- Purpose: closes the left side of a tin robot's hollow body and carries the arm's pivot.
- Datum: the body's top, at mid depth, on the edge of its front-top-back strip.
- Strip edge to meet: back upright at 4.7 mm; front 4.3 mm ahead at the top, 7.2 mm ahead at 5.9 mm down, then in at 9.5 degrees to 19.5 mm down. Outside rounds: 1.2 mm at the top's back, 1.8 mm at its front, 2.0 mm at the bend 5.9 mm down.
- Tongues on the strip, 2.2 x 0.2 mm, to be folded over this part: at the top, 0.3 mm behind; at front and back, 12.1 mm down.
- Pivot pin: 0.3 mm behind and 3.2 mm down. Its 1.6 mm shank ends in a shoulder with a 1.1 mm hollow end, rolled to 1.9 mm inside the body.
- Spring round the pin: 2.4 mm inside, 3.0 mm outside, 1 N. It seats 0.2 mm further out than the pin's shoulder.
- The arm sweeps past 2.6 mm outside the datum.
- Load: 5 N inward at the pivot.
- Painted orange; 30,000 a year.

The arm's sweep and the tongues both ask for a flat outer face. This is a shallow pan, 0.7 mm deep, drawn from 0.2 mm lacquered DC01. Its rim meets the strip edge at the front, top and back, and it stays 1.9 mm clear of the arm.

Three notches let the tongues through. Beside each, a recess one sheet deep takes the folded end flush, so nothing stands up.

At the pivot a conical dimple, 0.2 mm deep, narrows from 2.4 to 2.0 mm. It puts the pin's shoulder below the spring's seat as required and stiffens the thin sheet there. It does not lead the hollow end into its 1.2 mm hole: on the flat floor the end can lie 0.45 mm off centre, and the hole has only 0.05 mm of play round it, so a fixture must line up panel and pin. The spring sits on the flat just outside the dimple's mouth.

A 5 N push at the pivot reaches the rim through 0.2 mm sheet. The pan's edge, with its 0.6 mm radius, helps, but this load should be tried with the panel fixed in the body.

The part in CadQuery (millimetres):

```python
"""Torso side left. Origin on the datum: x to the back, y up, z outward. Sizes named y run to the back; those named z, torso_top and torso_bottom are heights from the ground."""

from math import radians, tan
import cadquery as cq

tin = 0.2  # coloured shells
fold_r = 0.2  # inside a folded tab
tab_w = 2.2
tab_play = 0.15  # round a tab in its notch or slot
slot_r = 0.1
side_lap = 0.6  # flat of a tab on a side panel
recess_ramp = 0.3  # the side panels take their tabs flush
torso_side_h, torso_side_edge = 0.7, 0.6
torso_bottom, torso_top = 16.6, 36.1
back_y = 4.7
crease_y, crease_z = -7.2, 30.2
chest_lean, belly_lean = 26, 9.5
back_r, chest_r, crease_r = 1.2, 1.8, 2.0  # outside
side_corner = 1.0
torso_tab_z = 24.0
shoulder_y, shoulder_z = 0.3, 32.9
tenon_hole = 1.2
dimple_d, dimple_h = 2.0, 0.2  # floor and depth; stiffens the sheet round the pin and sets its shoulder in
tab_gap = tab_w + 2 * tab_play


def tan_deg(angle):
    return tan(radians(angle))


def belly_y(z):
    return crease_y + (crease_z - z) * tan_deg(belly_lean)


chest_y = crease_y + (torso_top - crease_z) * tan_deg(chest_lean)


def tab_r(lap):
    return min(lap - 0.1, tab_w / 2 - 0.1)


def seat(u, v, inward):
    """A tab's place on an outline; its x points inward."""
    return cq.Location((u, v, 0), (0, 0, 1), inward)


def rounded(corners, height, inset=0):
    """A plate from corners (u, v, radius)."""
    outline = cq.Workplane("XY").polyline([corner[:2] for corner in corners]).close()
    if inset:
        outline = outline.offset2D(-inset)
    plate = outline.extrude(height)
    for u, v, radius in corners:
        corner = cq.selectors.NearestToPointSelector((u, v, height / 2))
        plate = plate.edges("|Z").edges(corner).fillet(radius - inset)
    return plate


def rounded_rect(length, width, radius):
    return cq.Sketch().rect(length, width).vertices().fillet(radius).reset()


def notch(place):
    """Where a tab passes the edge of a panel."""
    return (
        cq.Workplane(cq.Plane(place))
        .placeSketch(rounded_rect(2 * (tin + tab_play), tab_gap, slot_r))
        .extrude(torso_side_h)
    )


def recess(place, top):
    """A pressed seat, one sheet deep, for a folded tab."""
    reach = tin + fold_r + side_lap + 0.1
    spread = 2 * recess_ramp
    floor = rounded_rect(2 * reach, tab_gap, tab_r(side_lap))
    mouth = rounded_rect(2 * (reach + spread), tab_gap + 2 * spread, tab_r(side_lap) + spread)
    return (
        cq.Workplane(cq.Plane(place))
        .workplane(offset=top - tin)
        .placeSketch(floor, mouth.moved(cq.Location((0, 0, 2 * tin))))
        .loft()
    )


torso_seats = [  # (x, y) from the datum
    seat(belly_y(torso_tab_z), torso_tab_z - torso_top, belly_lean),
    seat(shoulder_y, 0, -90),
    seat(back_y, torso_tab_z - torso_top, 180),
]
torso_outline = [
    (belly_y(torso_bottom), torso_bottom - torso_top, side_corner),
    (back_y, torso_bottom - torso_top, side_corner),
    (back_y, 0, back_r),
    (chest_y, 0, chest_r),
    (crease_y, crease_z - torso_top, crease_r),
]
torso_pivot = (shoulder_y, shoulder_z - torso_top)


def torso_side_form(inset=0):
    top = torso_side_h - inset
    form = rounded(torso_outline, top, inset).faces(">Z").edges().fillet(torso_side_edge - inset)
    for place in torso_seats:
        form = form.cut(recess(place, top))
    dimple = cq.Solid.makeCone(
        dimple_d / 2, dimple_d / 2 + dimple_h, dimple_h, pnt=cq.Vector(*torso_pivot, top - dimple_h)
    )
    return form.cut(cq.Workplane(obj=dimple))


side = torso_side_form().cut(torso_side_form(tin))
for place in torso_seats:
    side = side.cut(notch(place))
side = side.cut(
    cq.Workplane("XY").center(*torso_pivot).circle(tenon_hole / 2).extrude(torso_side_h)
)

result = side
```
